An operator turns this part with bare fingers to move a piston's stop disc 3.5 mm, 1 mm a turn, on a gripper that may be 60 mm across. Measured from the body's flat top, the part is trapped below a shoulder at 9.5 mm, round a 45.4 mm spigot that starts at 6 mm; the disc has an M45 × 1 outside thread, is 4 mm thick, and its underside moves between 2 mm above the top and 1.5 mm below it. The piston pushes the disc up with as much as 621 N, and an M2.5 × 3 set screw has to lock the setting against the spigot. The yearly need is 300.

The trapped height is 9.5 mm, so I make the ring 9.3 mm and leave 0.2 mm to turn freely. The lower 5.5 mm is threaded M45 × 1. With the disc right down, 2.5 mm of its height is still in the thread, and 621 N over that circle is only a few MPa. Above it, a 45.5 mm bore runs on the spigot.

The set screw sits in the upper part and ends 25.7 mm from the centre. A plain 50 mm ring would let it stick out, so the gripping band is 51.6 mm across and covers it. The band has 166 straight teeth, 0.65 mm deep, with both edges chamfered 0.4 mm for the fingers.

Clamping bends the thin wall, by an estimate still to be tested at up to 430 MPa, so I choose 7075-T6. It is turned from tube and threaded, then the knurl is cut and the screw hole tapped.

CAD program (build123d, mm):

```python
"""Setting ring."""

from math import cos, radians, sin
from build123d import *

EDGE, BREAK = 0.3, 0.2  # lead-in chamfer, edge break
BODY_D = 50
RING_H = 9.3
KNURL_D, KNURL_Z, KNURL_DEPTH, KNURL_LAND = 51.6, 5.1, 0.65, 0.15  # the land as a share of the pitch
KNURL_EDGE = 0.4
KNURL_TEETH = 166
RING_M, RING_THREAD_L, PILOT_D = 45, 5.5, 45.5
LOCK_M = 2.5
LOCK_Z = 7.1


def polar(radius, angle):
    return radius * cos(radians(angle)), radius * sin(radians(angle))


def outline(*corners):
    """A turned outline as (radius, z), from corners (diameter, z) or (diameter, z, chamfer)."""
    points = [Vector(c[0] / 2, c[1]) for c in corners]
    path = []
    for k, (corner, at) in enumerate(zip(corners, points)):
        if len(corner) == 2:
            path.append(at)
        else:
            path += [at + (points[n % len(points)] - at).normalized() * corner[2] for n in (k - 1, k + 1)]
    return [(p.X, p.Y) for p in path]


def half_section(*corners):
    """The half section of a turned piece, to revolve about Z."""
    with BuildSketch(Plane.XZ) as half:
        with BuildLine():
            Polyline(*outline(*corners), close=True)
        make_face()
    return half.sketch


with BuildPart() as ring:
    revolve(half_section(
        (RING_M, 0), (RING_M, RING_THREAD_L), (PILOT_D, RING_THREAD_L), (PILOT_D, RING_H, EDGE),
        (BODY_D, RING_H), (BODY_D, 0, BREAK)), Axis.Z)
    # Straight cut knurl
    with BuildSketch(Plane.XY.offset(KNURL_Z)):
        tooth = ((KNURL_D / 2, -KNURL_LAND / 2), (KNURL_D / 2, KNURL_LAND / 2), (KNURL_D / 2 - KNURL_DEPTH, 0.5))
        Polygon(*[polar(r, (k + share) * 360 / KNURL_TEETH) for k in range(KNURL_TEETH) for r, share in tooth], align=None)
        Circle((BODY_D + PILOT_D) / 4, mode=Mode.SUBTRACT)
    extrude(amount=RING_H - KNURL_Z)
    for z, way in ((KNURL_Z, 1), (RING_H, -1)):
        revolve(half_section((KNURL_D - 2 * KNURL_EDGE, z), (KNURL_D + 2 * KNURL_EDGE, z), (KNURL_D + 2 * KNURL_EDGE, z + 2 * way * KNURL_EDGE)),
                Axis.Z, mode=Mode.SUBTRACT)
    with BuildSketch(Plane.XZ):
        with Locations((0, LOCK_Z)):
            Circle(LOCK_M / 2)
    extrude(amount=-KNURL_D, mode=Mode.SUBTRACT)

result = ring.part
```
